- Links a wheel carrier to the chassis of an 11 kg rover, above the drive shaft.
- Datum: the middle of the inner hinge axis.
- Inner hinge: a 4 mm steel pin. Chassis lugs end 23.7 mm either side of the datum; the next fixed faces are at 31.3 mm.
- Outer hinge: a parallel 4 mm pin, 85.5 mm away. The carrier's lug is 13.4 mm wide and centred; the pin's clips are 26.2 mm apart.
- A spring, 18.4 mm across, passes through the arm's plane 27 mm out from the inner axis. It is 14 mm to one side, and on the other side at the opposite wheel.
- Swing: 17 degrees below level to 10 above.
- Worst load: 290 N along the arm, push or pull.
- Outdoors, with dust and grit.
- Four a year, for all corners.

One shape has to serve both sides, so I make the arm symmetrical, with an opening wide enough for the spring on either hand. The legs stand 48 mm apart inside, which leaves 0.8 mm beside the spring. They close to a fork at the outer pin.

Four a year do not pay for a mould; PA12 is sintered. It is tough and does not rust, and the four eyes are reamed to 4.05 mm. The eyes fill the gaps between their neighbours, less about 0.3 mm at the side of each lug.

The web is 7 mm thick and a leg is 5.5 mm wide at its narrowest. Each leg takes 145 N, which is 4 MPa along it. The leg bows 7 mm off the straight line between its eyes, and that adds 145 x 7 / 35 = 29 MPa of bending. Sintered PA12 yields near 45 MPa, so the bend is where this arm would fail first.

The model, in build123d:

```python
"""Upper wishbone."""

import math
from build123d import *

TYRE_R = 89
DIFF_Z = 98
PIN_BORE = 4.05
EYE_R = 4.5
ARM_Y = 85
ARM_DROP = DIFF_Z - TYRE_R
ARM = math.hypot(ARM_Y, ARM_DROP)  # from pin to pin; the drive shaft below has the same length and slope between its joints
EYE_IN = 24
EYE_OUT = 31
FORK_IN = 7
FORK_OUT = 13
SHOCK_ARM = 36
X, Y, Z = Vector(1, 0, 0), Vector(0, 1, 0), Vector(0, 0, 1)
CUT = Mode.SUBTRACT


def outline(corners):
    """A face within corners (x, y), or (x, y, radius) where they are rounded."""
    points, runs = [Vector(c[0], c[1]) for c in corners], []
    for k, (point, corner) in enumerate(zip(points, corners)):
        if len(corner) < 3:
            runs.append([point])
            continue
        back, on = (points[k - 1] - point).normalized(), (points[(k + 1) % len(points)] - point).normalized()
        half = math.radians(back.get_angle(on)) / 2
        leg, crown = corner[2] / math.tan(half), corner[2] / math.sin(half) - corner[2]
        runs.append([point + back * leg, point + (back + on).normalized() * crown, point + on * leg])
    edges = []
    for run, following in zip(runs, runs[1:] + runs[:1]):
        if len(run) == 3:
            edges.append(Edge.make_three_point_arc(*run))
        if (following[0] - run[-1]).length > 1e-5:
            edges.append(Edge.make_line(run[-1], following[0]))
    return Face(Wire(edges))


def both_sides(half):
    """The corners of a shape that is symmetric about its first axis."""
    return [*half, *[(c[0], -c[1], *c[2:]) for c in reversed(half)]]


def slab(plane, corners, t, mode=Mode.ADD):
    extrude(plane * outline(corners), amount=t, dir=plane.z_dir, mode=mode)


def boss(at, way, d, length, mode=Mode.ADD):
    add(Solid.make_cylinder(d / 2, length, Plane(at, z_dir=way)), mode=mode)


def hole(at, way, d, depth):
    boss(at, way, d, depth, CUT)


def hole_through(at, way, d, length=100):
    hole(Vector(at) - way * length / 2, way, d, length)


def wishbone(half, t, belly=0):
    """The two legs, their web and the four eyes; the origin lies on the inner pin."""
    low = -t / 2 - belly
    slab(Plane((0, 0, low), Y, Z), both_sides(half), t + belly)
    if belly:
        slab(Plane.YZ.offset(-EYE_OUT), [(0, -t / 2), (6, -t / 2), (SHOCK_ARM - 8, low, 20), (SHOCK_ARM + 12, low, 20), (ARM - 10, -t / 2), (ARM, -t / 2), (ARM, low - 1), (0, low - 1)], 2 * EYE_OUT, CUT)
    for side in (1, -1):
        boss((side * EYE_IN, 0, 0), X * side, 2 * EYE_R, EYE_OUT - EYE_IN)
        boss((side * FORK_IN, ARM, 0), X * side, 2 * EYE_R, FORK_OUT - FORK_IN)
    hole_through((0, 0, 0), X, PIN_BORE)
    hole_through((0, ARM, 0), X, PIN_BORE)


with BuildPart() as arm:
    wishbone([(ARM - 19, 6, 6), (38, EYE_IN, 12), (0, EYE_IN), (0, EYE_OUT), (9, EYE_OUT - 1.5), (40, EYE_OUT - 1.5, 16), (ARM - 12, FORK_OUT, 10), (ARM, FORK_OUT), (ARM, FORK_IN), (ARM - 11, FORK_IN, 2)], 7)

result = arm.part
```
